In a hydraulic chuck, a screw drives this piston 10 mm down a cylinder to raise the oil to 1,000 bar. Measure from the cylinder's flat floor. The bore is 8 H6, honed from 2.5 up to 18.3; below 2.5 it is 8.4 wide, and a 2 mm oil passage leaves its wall there. Above 18.3 it opens to 8.8.

The screw's flat end, 7 mm across, stands 21.5 above the floor when clamped. At that point the piston must bottom on the floor as a hard stop, even with 11.6 kN on the screw. It shouldn't turn with the screw.

It carries a rubber seal, 3 mm long with a 4.2 bore, which has to stay in the honed part and must not be squeezed past the piston. Plan for 2,000 a year.

Screw and floor fix the total length at 21.5 mm. I divide it into a 15.5 mm body, a stem for the seal, 3.15 mm long and 4.5 mm across, and a button that meets the floor, 2.85 mm long and 5.4 mm across. Clamped, the seal sits between 3 and 6 mm above the floor, still in the honed bore. The slim button leaves the oil passage open.

At 11.6 kN the 5 mm crown sees 590 MPa. The stem, relieved by 3.4 kN of oil pressure, carries 8.2 kN / 15.9 mm² = 515 MPa. Hardened 100Cr6 takes that. A 0.5 mm radius eases the stem's root.

The body is ground to 7.99 h5, which leaves 0.010 to 0.025 mm of play. Its edge behind the seal stays square, so the rubber finds no wedge to creep into. The small crown keeps the screw's friction near the centre, and the piston doesn't turn. It is turned from bar, hardened and ground centreless.

The part in build123d (millimetres):

```python
"""Piston. z = 0 is the body's edge behind the seal, 6 mm above the cylinder's floor when clamped; the button points down."""

from build123d import *

ROOT_R = 0.5
CYLINDER_D = 8
PISTON_D, PISTON_L, CROWN_D, CROWN_L = CYLINDER_D - 0.01, 15.5, 5, 0.5
STEM_D, STEM_L, BUTTON_D, BUTTON_L, BUTTON_EDGE = 4.5, 3.15, 5.4, 2.85, 0.3  # the button is the hard stop


def section(*corners):
    """Half section of a round piece, from (diameter, z) corners."""
    return Polygon(*[(d / 2, z) for d, z in corners], align=None)


def corner(sketch, d, z):
    return sketch.vertices().sort_by_distance((d / 2, z, 0))[0]


tip = -STEM_L - BUTTON_L
with BuildPart() as piston:
    with BuildSketch(Plane.XZ) as outline:  # the edge behind the seal stays square, so that the rubber can't wedge into the gap
        section((0, PISTON_L), (CROWN_D, PISTON_L), (PISTON_D, PISTON_L - CROWN_L), (PISTON_D, 0), (STEM_D, 0),
                (STEM_D, -STEM_L), (BUTTON_D, -STEM_L), (BUTTON_D, tip), (0, tip))
        chamfer(corner(outline, BUTTON_D, tip), BUTTON_EDGE)
        fillet(corner(outline, STEM_D, 0), ROOT_R)
    revolve(axis=Axis.Z)

result = piston.part
```
